This lever raises a toy dinosaur's neck through a torsion spring, which gives way when a child holds the head.

Datum: the neck's pivot, y leftward from the middle plane.

- It turns 70° with a 2 mm steel shaft on the pivot.
- Drive: a 3 mm rocker pin, y -0.8 to 1.6, slides toward and away from the pivot between radii 4.7 and 9.8 mm. Its force is up to 22 N near the pivot and 13 N at 9.8 mm.
- Spring: 1 mm wire, 9 mm inside, y 1.9 to 10.7. It needs support from within. It tightens by up to 70°, over 7 coils.
- The spring's legs lie 5 mm apart, 106° from the pin's track, and must pinch this part inside radius 8.6 mm. The neck's finger takes the legs from 8.8 mm outward.
- Room: y -1.0 to 10.9.
- Greased; 100,000 a year.

Three jobs meet on one axis: a track for the pin, a core for the spring and a finger between its legs. Moulded in one piece of acetal, they keep their angles and the pin slides with little friction.

The track is an open fork in a plate 2.4 mm thick, with a slot of 3.15 mm. The worst bending comes with the pin far out: 13 N x 5.5 mm on a prong 3.1 mm wide at its root gives about 19 MPa, against a yield of 65.

The arbor is 7.8 mm across and 9.1 mm long. Seven coils wound up by 70° shrink from 9.0 to about 8.7 mm inside, so they never bind on it.

The finger is 5 mm wide, to fill the gap between the legs, and spans radii 5.8 to 8.5 mm. It runs as far as the arbor, so both legs bear on it although they lie at opposite ends of the coil. The bore is 1.96 mm at its mouths, to press on the shaft.

The part in build123d (millimetres):

```python
"""Lift lever. The fork that the rocker drives, with the arbor and the finger for the overload spring.

The neck's pivot is the z axis here, and z is the brief's y: leftward from the middle plane."""

import math
from build123d import *

DRAFT = 0.7  # degrees, on ribs, bosses and inner walls
GEAR_BORE = 1.96


def polar(centre, radius, degrees):
    return centre[0] + radius * math.cos(math.radians(degrees)), centre[1] + radius * math.sin(math.radians(degrees))


def heading(a, b):
    return math.degrees(math.atan2(b[1] - a[1], b[0] - a[0]))


BOX_Y = 12.5
BOX_WALL = 1.5
NECK_SWING = 70
ROCKER_REACH = 11
ROCKER_SLANT = -79
ROCKER_L = ROCKER_REACH * math.sin(math.radians(NECK_SWING / 2))
FORK_SLANT, FORK_L = ROCKER_SLANT + NECK_SWING / 2, 11
CRANK_PEG = 3
FORK_Y = (-1.6, 0.8)
SPRING_D = 10
SPRING_WIRE = 1
SPRING_BEND = 2
ARBOR = 7.8
FINGER_SLANT = 210
FINGER_W = 5
LEVER_FINGER = (5.8, 8.5)


def outline(path):
    """A closed face through corners; a list among them is a smooth curve."""
    runs = [step if isinstance(step, list) else [step] for step in path]
    edges = []
    for run, following in zip(runs, runs[1:] + runs[:1]):
        if len(run) > 1:
            edges.append(Edge.make_spline([Vector(*p) for p in run]))
        if math.dist(run[-1], following[0]) > 1e-6:
            edges.append(Edge.make_line(run[-1], following[0]))
    return upright(Face(Wire(edges)))


def upright(face):
    return face if face.normal_at().Z > 0 else -face


def disc(centre, d):
    return Face(Wire.make_circle(d / 2, Plane((*centre, 0))))


def oblong(x0, x1, y0, y1, r=0):
    face = outline([(x0, y0), (x1, y0), (x1, y1), (x0, y1)])
    return upright(face.fillet_2d(r, face.vertices())) if r else face


def strap(a, b, d, d_end=None):
    """Two circles and the tangents that join them."""
    ra, rb, way = d / 2, (d_end or d) / 2, heading(a, b)
    side = math.degrees(math.acos((ra - rb) / math.dist(a, b)))
    p, q, r, s = polar(a, ra, way + side), polar(a, ra, way - side), polar(b, rb, way - side), polar(b, rb, way + side)
    return upright(Face(Wire([Edge.make_three_point_arc(p, polar(a, ra, way + 180), q), Edge.make_line(q, r), Edge.make_three_point_arc(r, polar(b, rb, way), s), Edge.make_line(s, p)])))


def sector(centre, radii, start, end):
    """A piece of a ring between two angles."""
    inner, outer = ([polar(centre, r, angle) for angle in (start, (start + end) / 2, end)] for r in radii)
    return upright(Face(Wire([Edge.make_three_point_arc(*inner), Edge.make_line(inner[2], outer[2]), Edge.make_three_point_arc(*outer[::-1]), Edge.make_line(outer[0], inner[0])])))


def inset(edge, by):
    """A closed outline moved inward, its corners kept sharp."""
    if any(side.geom_type != GeomType.LINE for side in edge.edges()):
        return edge, edge.offset_2d(-by, Kind.INTERSECTION)
    corners = [side @ 0 for side in edge.order_edges()]
    sides = [(b - a).normalized() for a, b in zip(corners, corners[1:] + corners[:1])]
    inward = Vector(0, 0, math.copysign(1, sum(a.cross(side).Z * (b - a).length for a, b, side in zip(corners, corners[1:] + corners[:1], sides))))
    moved = [corner + inward.cross(a + b) * by / (1 + a.dot(b)) for corner, a, b in zip(corners, sides[-1:] + sides[:-1], sides)]
    return Wire.make_polygon(corners), Wire.make_polygon(moved)


def prism(face, root, tip, draft=0.0, plane=Plane.XY):
    """The face drawn from one level of the plane to another, narrowing by the draft."""
    high = (0, 0, abs(tip - root))
    if draft:
        foot, top = inset(face.outer_wire(), high[2] * math.tan(math.radians(draft)))
        solid = Solid.make_loft([foot, top.translate(high)], ruled=True)
    else:
        solid = Solid.extrude(face, high)
    return plane * (solid if tip > root else solid.mirror(Plane.XY)).translate((0, 0, root))


def post(centre, d, root, tip, draft=DRAFT, plane=Plane.XY):
    """A round boss or hole, d across at its root."""
    high = abs(tip - root)
    base = Plane((*centre, root), (1, 0, 0), (0, 0, 1 if tip > root else -1))
    solid = Solid.make_cone(d / 2, d / 2 - high * math.tan(math.radians(draft)), high, base) if draft else Solid.make_cylinder(d / 2, high, base)
    return plane * solid


def bore(centre, d, mouth, end, lead=0.3, plane=Plane.XY):
    """A hole with a lead-in at its mouth. A deep one goes on with draft."""
    way, deep = 1 if end > mouth else -1, abs(end - mouth)
    plain = deep if deep <= 2.5 * d else lead + 2
    floor = [(d / 2 - (deep - plain) * math.tan(math.radians(DRAFT)), end)] if plain < deep else []
    section = outline([(0, mouth - way * 0.1), (d / 2 + lead + 0.1, mouth - way * 0.1), (d / 2, mouth + way * lead), (d / 2, mouth + way * plain), *floor, (0, end)])
    return plane * Solid.revolve(Plane.XZ * section, 360, Axis.Z).translate((*centre, 0))


def cut(*solids):
    for solid in solids:
        add(solid, mode=Mode.SUBTRACT)


def pressed_bore(low, high):
    return bore((0, 0), GEAR_BORE, low, (low + high) / 2), bore((0, 0), GEAR_BORE, high, (low + high) / 2)


def finger(radii, root, tip, corner):
    """One of the two fingers between the overload spring's legs, on +x."""
    face = (sector((0, 0), radii, -60, 60) & oblong(0, 20, -FINGER_W / 2, FINGER_W / 2)).face()
    face = upright(face.fillet_2d(corner, face.vertices().sort_by(Axis.X)[:2]))
    return prism(face, root, tip, 0.55)


def fork_slot(more=0):
    """It runs a little way into the arbor, which clears the tip of the rocker's pin."""
    slot = strap(polar((0, 0), ROCKER_REACH - ROCKER_L - 0.4, FORK_SLANT), polar((0, 0), FORK_L + 1, FORK_SLANT), CRANK_PEG + 0.15 + 2 * more)
    return prism(slot, -FORK_Y[1], 0.4 + more - FORK_Y[0])


plate, end, origin = -FORK_Y[0], BOX_Y - BOX_WALL - 0.3, (0, 0)
with BuildPart() as lever:
    with BuildSketch(Plane.XY.offset(-FORK_Y[1])):
        add(strap(origin, polar(origin, FORK_L, FORK_SLANT), SPRING_D + SPRING_WIRE, CRANK_PEG + 3.6))
        add(disc(origin, 2 * FORK_L), mode=Mode.INTERSECT)
        add(strap(origin, polar(origin, LEVER_FINGER[1] - 2.6, FINGER_SLANT), SPRING_D + SPRING_WIRE, FINGER_W + 2) & disc(origin, 2 * LEVER_FINGER[1]))
    extrude(amount=FORK_Y[1] - FORK_Y[0])
    add([post(origin, ARBOR, plate, end), finger(LEVER_FINGER, plate, end, SPRING_BEND - SPRING_WIRE / 2).rotate(Axis.Z, FINGER_SLANT)])
    cut(fork_slot(), *pressed_bore(-FORK_Y[1], end))

result = lever.part
```
